Please design the contact tip for the swinging arm of a 250 A breaker pole. It closes on a fixed tip, 8 x 8 mm, with 15 N, and carries the current continuously. It also has to survive 3 kA for 1 s and the arc of each opening without welding shut.

The arm is copper, 6 mm thick. Its end has a flat seat, 6 mm wide and 8.8 mm long, centred within 0.5 mm over the fixed tip. The arm can shift sideways by a few tenths of a millimetre. Its spring can follow 2.1 mm of wear, counted over both tips together.

Life is 8,000 operations. Contact metal is one of the dearest materials in the breaker, so use little of it. Our maker can't process silver-tungsten. Three poles in each of 60,000 breakers make 180,000 tips a year.

Welding is the main danger at 15 N of contact force. With silver-tungsten ruled out, silver-tin oxide is the choice, because its oxide particles keep the faces from fusing. It is pressed and sintered, then brazed to the arm.

The tip is a plain block, 6 x 8 x 2 mm, with 0.5 mm corner radii. A constant section presses evenly in a simple die, and the flat back gives a full 48 mm² of brazed joint. But the oxide that prevents welding also keeps braze from wetting the back, and a tip of silver-tin oxide throughout could come off the arm. So the back is a layer of fine silver, 0.3 mm thick, pressed and sintered with the block and counted in its 2 mm.

Its width equals the arm's thickness, so no silver overhangs. The fixed tip is 1 mm wider on each side, so the whole face still meets it when the arm shifts by a few tenths. The 8 mm length fits on the 8.8 mm seat.

At 2 mm thick, the tip can take its share of the 2.1 mm of wear, about 1 mm, with as much left over the copper, 0.3 mm of it the silver layer. The volume is 96 mm³, about 1 g of alloy and silver together.

CAD program (CadQuery, mm):

```python
"""Moving tip."""

import cadquery as cq

TIP_L = 8
TIP_T = 2  # the top 0.3 is fine silver, brazed to the arm; the rest is silver-tin oxide
ARM_T = 6

result = (
    cq.Workplane("XY")
    .rect(ARM_T, TIP_L)
    .extrude(TIP_T)
    .edges("|Z")
    .fillet(0.5)
)
```
